Inside a robot's shoulder, the thin steel cup of a strain wave reducer is clamped by its floor to the output flange. This part is the clamp on the inner side, and it also carries a small ring gear. Datum: the floor's inner face.

- Cup floor: bore 16 mm, stiff boss 32 mm across and 3.5 mm thick, thin diaphragm beyond it that flexes.
- Seven M5 screws come from the flange side on a 24 mm circle, at 45° steps with one place left free. They reach 5 mm past the floor.
- Ring gear: its skirt has a 34.5 mm bore, 3 mm long, and its shoulder must sit at 12 mm. It must run true to the cup and hold 0.76 N m.
- An 8 mm wire tube passes through the middle.
- Joint torque: 64 N m rated, 120 N m peak.
- Runs in the reducer's grease. 150 a year.

Centring matters most, since the ring gear meshes with planets that run about the motor's axis. A 15.98 mm pilot, 2 mm long, fits the cup's bore, and pilot and rim are turned in one set-up.

The foot is 32 mm across, no larger than the stiff boss, with a 0.5 mm radius toward the diaphragm. A wider or sharp foot would bite where the cup flexes.

The plate is 6 mm thick and tapped through, so the screws engage 5 mm. Above it stands a thin rim, 34.56 mm across and 1.2 mm thick, ending at 12 mm. The ring gear is pressed on with 0.06 mm of grip, ample for 0.76 N m. The 14.3 mm bore clears the wire tube.

I use stainless 303 because it turns well. The screws are the weak spot: at a friction of 0.15, 120 N m asks 120 / (7 × 0.012 × 0.15) = 9.5 kN of each, and 5.1 kN at rated torque. Class 8.8 gives an M5 only about 7 kN and would slip at peak, so the screws must be class 12.9, good for about 12 kN. The threads need a torque test.

CAD program (CadQuery, mm):

```python
"""Shoulder clamp ring."""

import cadquery as cq

BOND = 0.02  # play of the pilot in the cup's bore
S_CAN = 37
ROTOR_SHAFT = (24, 58)
RING_SEAT = 34.5
RING_GRIP = 0.06
CLAMP_RING_THICK = 6
CLAMP_PILOT = 2
FLEX_BOSS = 3
SHOULDER = dict(thick=7.5, reach=21.5, boss=32, bore=16, out=24, screws=8)
S_RING = ROTOR_SHAFT[0] - 0.5


def spline_seat(joint):
    return S_CAN - joint["thick"]


def flex_seat(joint):
    return spline_seat(joint) - joint["reach"]


def clamp_seat(joint):
    return flex_seat(joint) + FLEX_BOSS + 0.5


def clamp_ring(joint):
    """Its pilot centres it in the flexspline's bore, and its rim carries the ring gear."""
    r, pilot = joint["boss"] / 2, (joint["bore"] - BOND) / 2  # its foot is no larger than the flexspline's boss, and rounded toward the diaphragm
    bore, rim, web, top = joint["bore"] / 2 - 0.85, (RING_SEAT + RING_GRIP) / 2, CLAMP_RING_THICK - 1.2, S_RING - clamp_seat(joint)
    body = (
        cq.Workplane("XZ")
        .moveTo(bore, -CLAMP_PILOT)
        .lineTo(pilot - 0.4, -CLAMP_PILOT)
        .lineTo(pilot, -CLAMP_PILOT + 0.4)
        .lineTo(pilot, 0)
        .lineTo(r - 0.5, 0)
        .tangentArcPoint((r, 0.5), relative=False)
        .lineTo(r, web)
        .lineTo(rim, web)
        .lineTo(rim, top - 0.4)
        .lineTo(rim - 0.4, top)
        .lineTo(rim - 1.2, top)
        .lineTo(rim - 1.2, CLAMP_RING_THICK)
        .lineTo(bore, CLAMP_RING_THICK)
        .close()
        .revolve(360, (0, 0), (0, 1))
    )

    # The places of the screws that pass through the flexspline's floor; the one at the angle 0 stays free.
    step = 360 / joint["screws"]
    output_screws = (
        cq.Workplane("XY")
        .polarArray(joint["out"] / 2, step, 360 - 2 * step, joint["screws"] - 1)
        .circle(5 / 2)
        .extrude(CLAMP_RING_THICK)
    )
    return body.cut(output_screws)


result = clamp_ring(SHOULDER)
```
